- The bone of a robot's upper arm: it joins the backs of two joint modules.
- Datum: shoulder centre; x sideways, y rearward, z up along the hanging arm. This is the left arm; the right one has the same bracket turned half round about z, with y forward.
- Roll module: 60 diameter, axis along y, rear face at y 29, with a 26 x 2 pilot. Four M2.5 screws at x ±13.75, z ±23.8.
- Yaw module: 48 diameter, axis along z, rear face at z -71, pointing up, with a 26 x 2 pilot. Four M2.5 screws at (±10.75, ±18.6). Heads of its own screws stand at x ±21.5.
- A 4.5 mm and a 1.8 mm cable pass from one module's bore to the other's.
- Arm covers: inside radius 39.6 about z. The shoulder cover leaves a slot from y 28.6 to 34.4.
- Load: 6.5 N m with the arm level, 18 N m at the drive's peak.
- 80 a year.

The two seats stand square to each other, so the bracket is an L, sawn from 7075 angle. Each leg is milled and bored for its module's pilot, which saves cutting the shape from a solid block.

The shoulder cover's slot sets the thickness: 5 mm runs in it with 0.4 a side. The width comes from the arm covers. At 38 mm the heel's corners lie √(34² + 19²) = 39 from the arm's axis, just inside the 39.6.

An 8 mm slot runs down the upright leg from the pilot hole, and the cables lie in it, within the plate where it passes the cover. The weakest section is beside the foot's pilot hole, where the scallops for the screw heads leave 11 mm of metal, with a modulus of 11 x 25 / 6 = 46 mm³. Even with the whole load there and without the module behind it, that gives 142 MPa with the arm level and 393 at the drive's peak, against a yield near 500.

Two shallow scallops in the foot's edges clear the yaw module's own screw heads.

The part in CadQuery (millimetres):

```python
"""Upper arm bracket. Joins the backs of the roll and yaw modules."""

import math
import cadquery as cq

CLEAR = {2: 2.4, 2.5: 2.9, 3: 3.4, 4: 4.5, 5: 5.5, 6: 6.6, 8: 9}  # clearance holes
UPPER_ARM = 170


def sin(a):
    return math.sin(math.radians(a))


def cos(a):
    return math.cos(math.radians(a))


def circle_of(pcd, angles):
    return [(pcd / 2 * cos(a), pcd / 2 * sin(a)) for a in angles]


def mounts(d):
    """M2.5, through bracket, cover and shield."""
    return circle_of(d - 5, (60, 120, 240, 300))


LARGE_D, LARGE_LENGTH = 60, 58  # roll module
SMALL_D, SMALL_LENGTH = 48, 53  # yaw module
SPIGOT_D = 26
ANGLE_T = 5
ROLL_FACE = LARGE_LENGTH / 2
YAW_FACE = 46  # above the elbow
YAW_REAR = YAW_FACE + SMALL_LENGTH - UPPER_ARM
CABLE_SLOT = (8, -4, -54)  # in the upper-arm bracket: width, and the middles of its ends
UPPER_HALF = 19

w, back = UPPER_HALF, ROLL_FACE + ANGLE_T
back_plane = cq.Workplane("XZ", origin=(0, back, 0))

plate = (
    back_plane.circle(LARGE_D / 2 + 1)
    .extrude(ANGLE_T)
    .intersect(back_plane.rect(2 * w, 80).extrude(ANGLE_T))
    .union(back_plane.center(0, YAW_REAR / 2).rect(2 * w, -YAW_REAR).extrude(ANGLE_T))
    .pushPoints([(0, 0)])
    .circle(SPIGOT_D / 2)
    .cutBlind(ANGLE_T)
    .pushPoints([(0, sum(CABLE_SLOT[1:]) / 2)])
    .slot2D(CABLE_SLOT[1] - CABLE_SLOT[2] + CABLE_SLOT[0], CABLE_SLOT[0], 90)
    .cutBlind(ANGLE_T)
    .pushPoints(mounts(LARGE_D))
    .circle(CLEAR[2.5] / 2)
    .cutBlind(ANGLE_T)
)

foot = (
    cq.Workplane("XY", origin=(0, 0, YAW_REAR))
    .polyline([(-w, back), (-w, -24), (w, -24), (w, back)])
    .close()
    .extrude(ANGLE_T)
    .edges("|Z and <Y")
    .fillet(8)
    .pushPoints([(0, 0)])
    .circle(SPIGOT_D / 2)
    .cutBlind(ANGLE_T)
    .pushPoints(mounts(SMALL_D))
    .circle(CLEAR[2.5] / 2)
    .cutBlind(ANGLE_T)
    # clears the heads of the yaw module's own screws
    .pushPoints([(SMALL_D / 2 - 1, 0), (1 - SMALL_D / 2, 0)])
    .circle(9 / 2)
    .cutBlind(ANGLE_T)
)

result = plate.union(foot)
```
